Tools bolt to this last piece of a robot arm. Heights run inward from the tool face.

- Tool: ISO 9409-1-50-7-M6, so a Ø63 boss, a Ø31.5 recess, and on Ø50 a Ø6 pin at 0° and seven M6 threads at 45° steps.
- Arm: a Ø120 ring with its rim at 34.5 mm. Its Ø114 bore ends on a seat at 37.3 mm with five M5 threads, 10.2 mm deep, on Ø102 at 45°, 110.5°, 176°, 241.5° and 307°, and a Ø4 dowel at 143°. The flange must come off from the tool's side.
- An adhesive ring, Ø115 / Ø63.6 × 0.86, lies flush around the boss.
- Inside: a Ø72 circuit board on four M3 screws, Ø40, from 22.5°.
- Side: an M8 socket at 270° and an M6 button at 0°, both 20.5 mm high, with nuts inside.

It carries 20 kg centred 100 mm out, and 140 N m of twist. IP54.

The tool face needs close diameters true to the arm's axis, so the piece is turned from 6061 bar, then milled, drilled and anodised.

A Ø90 room holds the board. Its floor is 14 mm thick, for M6 threads 8 mm deep, and 3 mm remain over the recess.

Five M5 screws enter from the tool's side, in counterbores that the adhesive ring hides. Against 140 N m each needs 140 / (5 × 0.051 × 0.15) = 3.7 kN, well within a class 12.9 screw. Between counterbore and room 1.25 mm of wall is left. The flange seats on the inner face at 37.3 mm, and its rim stays 0.1 mm short of the ring, so only one face decides the fit.

The socket and button sit in round recesses outside. Their holes have a flat, so that neither turns, and a milled pocket 36 mm wide behind each lets a spanner reach the nut.

The part in build123d (millimetres):

```python
"""Tool flange. z runs inward like the brief's heights, but the tool face lies at z = -47.5: add 47.5 to get a height. Angles run anticlockwise as seen from the arm."""

import math
from collections import namedtuple
from types import SimpleNamespace
from build123d import *

TOOL_REACH = 120
SEAM = 0.5  # gap of a turning seam
EDGE = 0.5  # lead-in chamfer
SEAT_PLAY = 0.03
PITCH = {2: 0.4, 3: 0.5, 4: 0.7, 5: 0.8, 6: 1, 8: 1.25, 10: 1.5, 12: 1.75}
TAP_DRILL = {3: 2.5, 4: 3.3, 5: 4.2, 6: 5, 8: 6.8, 10: 8.5, 12: 10.2}
CLEAR = {3: 3.4, 4: 4.5, 5: 5.5, 6: 6.6, 8: 9, 10: 11, 12: 13.5}
SINK = {3: 6, 4: 8, 5: 9.5, 6: 11, 8: 14}
Screws = namedtuple("Screws", "m length circle angles washer", defaults=(False,))
Face = namedtuple("Face", "screws bore flange dowel clock", defaults=(None,))  # where two pieces are screwed together: pilot bore, thickness of the tapped flange, size and angle of the dowel
Holes = namedtuple("Holes", "name kind d circle angles z way depth through sink lower", defaults=(False, 0, 0))  # kind: drill, tap or ream; way: +1 or -1 along z; sink, lower: screw size of a counterbore, and its extra depth
Gear = namedtuple("Gear", "size rated average peak")  # N m: for its full life at 2000 rpm, largest average, repeated peak
Plug = namedtuple("Plug", "name pitch height")  # a keyed board connector: step between its pins, and their height over the board
Fitting = namedtuple("Fitting", "angle recess_d recess thread pitch nut")  # a panel part in the tool flange's wall; nut: across flats
Bridge = namedtuple("Bridge", "left top step row")  # three columns of two MOSFETs: the first one's middle, the upper edge, and the steps across and down
Profile = namedtuple("Profile", "start outside inside groove rounded edge", defaults=(None, None, EDGE))  # steps (diameter, up to z) from start; groove: (root diameter, from, to); rounded: (radius, z) of the rim's edge; edge: its chamfers


def evenly(count, start=0):
    return tuple(start + 360 * k / count for k in range(count))


def dowel_angle(face):
    return (face.clock or 180 + 180 / len(face.screws.angles),)


BOARD = 1.6
DIAGONALS = evenly(4, 45)
XT60 = Plug("XT60", 7.2, 4.2)
XT30 = Plug("XT30", 5, 2.6)
LCC60, MR60, MR30 = Plug("LCC60", 9, 5.5), Plug("MR60", 6.5, 4.2), Plug("MR30", 3.5, 2.6)
SHOULDER_DOWEL, ELBOW_DOWEL, WRIST_DOWEL = 185, 180, 225  # a dowel clocks the drive in its housing
SHOULDER_GAPS = tuple(a for a in sorted(evenly(12, 5) + evenly(12, 25)) if a not in (5, SHOULDER_DOWEL, 355))  # two screws between two ways, but none where the harness passes
WRIST_GAPS = evenly(11, WRIST_DOWEL)  # between the ways: the dowel, eight screws, and two keepers that hold gear case to bearing until the housing is on
SHOULDER = SimpleNamespace(
    name="Shoulder", d=192, wall=6, nose=112, back=114, branch=110, blend=12, bore=180, shelf=11, shelf_gap=56, shelf_dowel=(5, SHOULDER_DOWEL), seam_seal_d=186,
    link=Face(Screws(6, 20, 166, evenly(12, 26)), 146, 14, 6), ways=evenly(12, 15), flange=15, flange_material="alloy steel 42CrMo4",
    bearing_bore=90, bearing_width=24, roller_circle=134, roller=12, bearing_grams=3100, bearing_screws=Screws(6, 30, 104, evenly(12)),
    gear=Gear(50, 688, 1057, 1404), ratio=120, peak=1260, speed=120, gear_grams=(1400, 600, 1200),
    spline_d=170, spline_width=22, spline_pilot=134, pitch_d=127, cup_length=35, boss_d=80, boss_bore=40, boss=8, wave_recess=8,
    cup_screws=Screws(12, 30, 60, evenly(8)), spline_screws=Screws(8, 55, 150, evenly(12, 2)), wave_screws=Screws(4, 20, 42, DIAGONALS),
    case_pilot=152, drive_flange=13, housing_screws=Screws(6, 25, 167, SHOULDER_GAPS, True), case_screws=Screws(6, 30, 164, evenly(12, 24)),
    motor_d=154, stator_d=140, stack=37, winding=7, rim=3, gap_d=108, rotor_bore=92, slots=24, poles=28, motor_torque=10, motor_grams=(1180, 640, 700),
    shaft_d=50, shaft_bore=34, ball_d=65, ball_grams=52, seal_d=72, seal_width=8, brake_seat=49, flats=45, ring_seat=42,
    plate=11.5, plate_screws=Screws(4, 20, 147, evenly(4, 30)), lead_circle=132, lead_hole=16,
    brake_d=124, brake=24, brake_torque=16, brake_grams=1750, brake_screws=Screws(4, 30, 112, evenly(3)), pillar=35, pillar_circle=142,
    tube_d=32, tube_bore=26, tube_seat=30, tube_bearing_d=37, tube_seal=4, board_d=156, bridge=Bridge(-36.5, -18, 11.2, 14),
    wire=4.6, lead=4.6, coil_depth=7.5, power_plug=XT60, motor_plug=LCC60,
    cap=9, cap_pilot=183, cap_bore=168, cap_circle=174, cover_d=160)
ELBOW = SimpleNamespace(
    name="Elbow", d=152, wall=5, nose=85, back=86, branch=96, blend=8, bore=140, shelf=8, shelf_gap=0, shelf_dowel=(5, ELBOW_DOWEL), seam_seal_d=146,
    link=Face(Screws(5, 16, 127, evenly(12)), 106, 14, 5), ways=evenly(12, 19), flange=11, flange_material="aluminium 7075-T6",
    bearing_bore=70, bearing_width=16, roller_circle=104, roller=7, bearing_grams=1250, bearing_screws=Screws(5, 20, 82, evenly(12)),
    gear=Gear(40, 382, 586, 841), ratio=160, peak=600, speed=120, gear_grams=(740, 340, 510),
    spline_d=135, spline_width=17, spline_pilot=108, pitch_d=101.6, cup_length=28.5, boss_d=64, boss_bore=32, boss=7, wave_recess=4,
    cup_screws=Screws(10, 25, 50, evenly(8)), spline_screws=Screws(6, 35, 120, evenly(12, 8)), wave_screws=Screws(3, 20, 34, DIAGONALS),
    case_pilot=114, drive_flange=12, housing_screws=Screws(5, 20, 128, evenly(12, ELBOW_DOWEL)[1:], True), case_screws=Screws(5, 35, 128, evenly(12)),
    motor_d=108, stator_d=96, stack=21, winding=6, rim=2.5, gap_d=72, rotor_bore=60, slots=24, poles=28, motor_torque=3.1, motor_grams=(330, 215, 215),
    shaft_d=40, shaft_bore=28, ball_d=52, ball_grams=33, seal_d=52, seal_width=5, brake_seat=39, flats=37, ring_seat=36,
    plate=10.5, plate_screws=Screws(3, 16, 102, evenly(4, 30)), lead_circle=92, lead_hole=12,
    brake_d=88, brake=19, brake_torque=4, brake_grams=650, brake_screws=Screws(4, 25, 78, evenly(3)), pillar=30, pillar_circle=100,
    tube_d=26, tube_bore=21, tube_seat=25, tube_bearing_d=32, tube_seal=4, board_d=122, bridge=Bridge(-28, -15.5, 8, 7.3),
    wire=3.8, lead=3.1, power_plug=XT60, motor_plug=MR60,
    cap=8, cap_pilot=144, cap_bore=130, cap_circle=136, cover_d=125)
WRIST = SimpleNamespace(
    name="Wrist", d=120, wall=4, nose=72, back=68, branch=66, blend=5, bore=110, shelf=6, shelf_gap=0, shelf_dowel=(4, WRIST_DOWEL), seam_seal_d=115,
    link=Face(Screws(4, 12, 99, evenly(11, 8)), 76, 8.5, 4, 221), ways=evenly(11, 45), flange=9, flange_material="aluminium 7075-T6",
    bearing_bore=50, bearing_width=12, roller_circle=80, roller=5, bearing_grams=600, bearing_screws=Screws(4, 16, 62, evenly(8)),
    gear=Gear(25, 82, 113, 178), ratio=80, peak=140, speed=180, gear_grams=(210, 84, 126),
    spline_d=85, spline_width=10, spline_pilot=68, pitch_d=63.5, cup_length=22, boss_d=40, boss_bore=20, boss=5, wave_recess=3,
    cup_screws=Screws(6, 20, 30, evenly(8)), spline_screws=Screws(4, 35, 75, evenly(12)), wave_screws=Screws(3, 12, 24, DIAGONALS),
    case_pilot=86, drive_flange=6, housing_screws=Screws(4, 20, 99, WRIST_GAPS[1:3] + WRIST_GAPS[4:8] + WRIST_GAPS[9:], True), case_screws=Screws(4, 12, 99, WRIST_GAPS[3::5]),
    motor_d=85, stator_d=70, stack=18, winding=5, rim=2, gap_d=51, rotor_bore=40, slots=18, poles=20, motor_torque=1.25, motor_grams=(161, 110, 113),
    shaft_d=30, shaft_bore=18, ball_d=42, ball_grams=25, seal_d=42, seal_width=5, brake_seat=29, flats=26.5, ring_seat=25,
    plate=9.5, plate_screws=Screws(3, 12, 78, evenly(4, 30)), lead_circle=65, lead_hole=8,
    brake_d=60, brake=14, brake_torque=1.3, brake_grams=220, brake_screws=Screws(3, 20, 52, evenly(3)), pillar=25, pillar_circle=76,
    tube_d=16, tube_bore=12, tube_seat=15, tube_bearing_d=21, tube_seal=3, board_d=94, bridge=Bridge(-19.7, -10.8, 6.1, 7.3),
    wire=2.6, lead=1.6, coil_depth=10.5, power_plug=XT30, motor_plug=MR30,
    cap=7, cap_pilot=114, cap_bore=100, cap_circle=106, cover_d=97)
SHOULDER.branch_face = SHOULDER.link
ELBOW.branch_face = Face(Screws(6, 25, 104, evenly(10), True), 88, 14, 5)
WRIST.branch_face = WRIST.link
SHOULDER.tube_wire, ELBOW.tube_wire, WRIST.tube_wire = SHOULDER.wire, WRIST.wire, WRIST.wire  # the elbow's bore feeds only the wrist
TOOL_BOSS_D, TOOL_BOSS, TOOL_RECESS_D, TOOL_RECESS, TOOL_CIRCLE, TOOL_HOLES = 63, 7, 31.5, 11, 50, evenly(8)
TOOL_LENGTH = TOOL_REACH - WRIST.nose - SEAM
TOOL_RING, TOOL_SPIGOT, TOOL_SPIGOT_D, TOOL_ROUND = 13, 2.5, 114, 2
TOOL_ROOM_D, TOOL_FLOOR = 90, 14
TOOL_SCREWS, TOOL_SCREW_LOWER = Screws(5, 30, 102, (45, 110.5, 176, 241.5, 307)), 3  # from the tool's side, between the link screws and clear of socket and button
FACE_RING_D, FACE_RING, FACE_RING_TAPE, FACE_RING_PLAY = 115, 0.76, 0.1, 0.3  # a self-adhesive ring lies flush over their heads
TOOL_JOINT = Face(TOOL_SCREWS, TOOL_SPIGOT_D, TOOL_RING - TOOL_SPIGOT - 0.3, 4, 143)  # a dowel clocks the flange on the ring
TOOL_BOARD_POST = 3
TOOL_BOARD_SCREWS = Screws(3, 10, 40, evenly(4, 22.5))
SOCKET, BUTTON, PORT_Z = Fitting(270, 12.7, 5, 8, 1, 10), Fitting(0, 9.525, 2, 6, 0.75, 8), 27
PORT_PLAY, PORT_FLAT, PORT_CORNER = 0.2, 0.5, 2.4  # a flat on the thread and in its hole keeps each from turning
NUT_SEAT = 49
NUT_ROOM = (11, 36, 9.5)
NUT_ROOM_CORNER = 5
UP = (Align.CENTER, Align.CENTER, Align.MIN)
DOWN = (Align.CENTER, Align.CENTER, Align.MAX)


def spots(circle, angles, z=0):
    return [(circle / 2 * math.cos(math.radians(a)), circle / 2 * math.sin(math.radians(a)), z) for a in angles]


def contour(start, steps, side, edge=EDGE):
    """(radius, z) along stepped diameters, with a chamfer on each outer corner. side: 1 outside, -1 inside."""
    points, z0 = [], start
    for k, (d, z1) in enumerate(steps):
        for z, other, way in ((z0, k - 1, 1), (z1, k + 1, -1)):
            drop = side * (d - steps[other][0]) / 2 if 0 <= other < len(steps) else math.inf
            c = min(edge, round(0.4 * drop, 1), round(0.3 * (z1 - z0), 1))
            points += [(d / 2 - side * c, z), (d / 2, z + way * c)][::way] if c > 0 and d else [(d / 2, z)]
        z0 = z1
    return points


def rim_edge(profile, outside):
    """The index of the chamfer that a rounded edge replaces, and the corner there."""
    corner = (max(r for r, _ in outside), profile.rounded[1])
    return min(range(len(outside) - 1), key=lambda k: math.dist(outside[k], corner) + math.dist(outside[k + 1], corner)), corner


def turned(profile):
    """The half section of a turned piece."""
    outside = contour(profile.start, profile.outside, 1, profile.edge)
    if profile.rounded:
        k, corner = rim_edge(profile, outside)
        outside[k:k + 2] = [corner]
    with BuildSketch(Plane.XZ) as sketch:
        with BuildLine():
            Polyline(*outside, *contour(profile.start, profile.inside, -1, profile.edge)[::-1], close=True)
        make_face()
        if profile.rounded:
            fillet(sketch.vertices().sort_by_distance(corner)[0], profile.rounded[0])
        if profile.groove:
            root, low, high = profile.groove
            with Locations((root / 2, low)):
                Rectangle(10, high - low, align=Align.MIN, mode=Mode.SUBTRACT)
    return sketch.sketch


def annulus(outer, inner, z):
    with BuildSketch(Plane.XY.offset(z)) as sketch:
        Circle(outer / 2)
        Circle(inner / 2, mode=Mode.SUBTRACT)
    return sketch.sketch


def drill_depth(holes):
    return holes.depth + (0 if holes.through else {"drill": 0, "tap": 2 * PITCH.get(holes.d, 0), "ream": 1}[holes.kind])


def pilot_drill(holes):
    return {"drill": holes.d, "tap": TAP_DRILL.get(holes.d), "ream": holes.d - 0.2}[holes.kind]


def drill(patterns, frame=Location()):
    """Cuts rings of holes into the part that is being built."""
    for holes in patterns:
        align = UP if holes.way > 0 else DOWN
        with Locations([frame * Pos(p) for p in spots(holes.circle, holes.angles, holes.z)]):
            Cylinder(holes.d / 2, holes.depth, align=align, mode=Mode.SUBTRACT)
            if drill_depth(holes) > holes.depth:
                Cylinder(pilot_drill(holes) / 2, drill_depth(holes), align=align, mode=Mode.SUBTRACT)
            if holes.sink:
                Cylinder(SINK[holes.sink] / 2, sunk(holes.sink) + holes.lower, align=align, mode=Mode.SUBTRACT)


def sunk(m):
    return m + 0.5


def clearance(name, screws, z, way, depth, sink=False, lower=0):
    return Holes(name, "drill", CLEAR[screws.m], screws.circle, screws.angles, z, way, depth, True, screws.m if sink else 0, lower)


def tapped(name, screws, z, way, grip=None, through=None):
    """Threads for screws that first pass through grip, or through a flange."""
    depth = through or math.ceil(2 * (screws.length - grip + 2 * PITCH[screws.m])) / 2
    return Holes(name, "tap", screws.m, screws.circle, screws.angles, z, way, depth, bool(through))


def dowel_hole(face, z, way, depth, fit):
    return Holes("dowel", "ream", face.dowel + fit, face.screws.circle, dowel_angle(face), z, way, depth, True)


def tool_flange_profile():
    top = -TOOL_JOINT.flange
    return Profile(-TOOL_LENGTH, [(TOOL_BOSS_D - 0.02, TOOL_BOSS - TOOL_LENGTH), (WRIST.d, -TOOL_RING - 0.1), (TOOL_SPIGOT_D - SEAT_PLAY, top)],
                   [(TOOL_RECESS_D, TOOL_RECESS - TOOL_LENGTH), (0, TOOL_FLOOR - TOOL_LENGTH), (TOOL_ROOM_D, top)], rounded=(TOOL_ROUND, TOOL_BOSS - TOOL_LENGTH))


def face_recess():
    """Outer and inner diameter, and the height of its floor."""
    return FACE_RING_D + FACE_RING_PLAY, TOOL_BOSS_D + FACE_RING_PLAY, TOOL_BOSS - TOOL_LENGTH + FACE_RING + FACE_RING_TAPE


def tool_flange_holes():
    top, floor = -TOOL_JOINT.flange, face_recess()[2]
    return [Holes("tool screws", "tap", 6, TOOL_CIRCLE, TOOL_HOLES[1:], -TOOL_LENGTH, 1, 8),
            Holes("tool pin", "ream", 6, TOOL_CIRCLE, TOOL_HOLES[:1], -TOOL_LENGTH, 1, 7),
            clearance("ring screws", TOOL_SCREWS, floor, 1, top - floor, sink=True, lower=TOOL_SCREW_LOWER), dowel_hole(TOOL_JOINT, top, -1, 7, -0.02)._replace(through=False),
            tapped("board screws", TOOL_BOARD_SCREWS, TOOL_FLOOR - TOOL_LENGTH, -1, grip=BOARD + TOOL_BOARD_POST)]


def port_frame(fitting, radius):
    """On its axis, with z outward and x toward the tool."""
    return Rot(0, 0, fitting.angle) * Location((radius, 0, -PORT_Z), (0, 90, 0))


def port_seat(fitting):
    return WRIST.d / 2 - fitting.recess


def port_hole(fitting):
    """Its radius, and how far its flat lies from the axis."""
    return (fitting.thread + PORT_PLAY) / 2, fitting.thread / 2 - PORT_FLAT + PORT_PLAY


length, width, depth = NUT_ROOM
with BuildPart() as flange:
    revolve(turned(tool_flange_profile()), Axis.Z)
    extrude(annulus(*face_recess()), amount=-FACE_RING - FACE_RING_TAPE, mode=Mode.SUBTRACT)
    drill(tool_flange_holes())
    for fitting in (SOCKET, BUTTON):
        with BuildSketch(Plane.XY.offset(-PORT_Z - depth)):
            with PolarLocations(NUT_SEAT - length / 2, 1, fitting.angle):
                RectangleRounded(length, width, NUT_ROOM_CORNER)
        extrude(amount=PORT_Z + depth, mode=Mode.SUBTRACT)
        with Locations(port_frame(fitting, port_seat(fitting))):
            Cylinder(fitting.recess_d / 2, fitting.recess + 1, align=UP, mode=Mode.SUBTRACT)
        radius, flat = port_hole(fitting)
        with BuildSketch(Plane(port_frame(fitting, NUT_SEAT))) as hole:
            Circle(radius)
            with Locations((flat + radius, 0)):
                Rectangle(2 * radius, 2 * radius, mode=Mode.SUBTRACT)
            fillet(hole.edges().filter_by(GeomType.LINE).vertices(), PORT_CORNER)
        extrude(amount=port_seat(fitting) - NUT_SEAT, mode=Mode.SUBTRACT)

result = flange.part
```
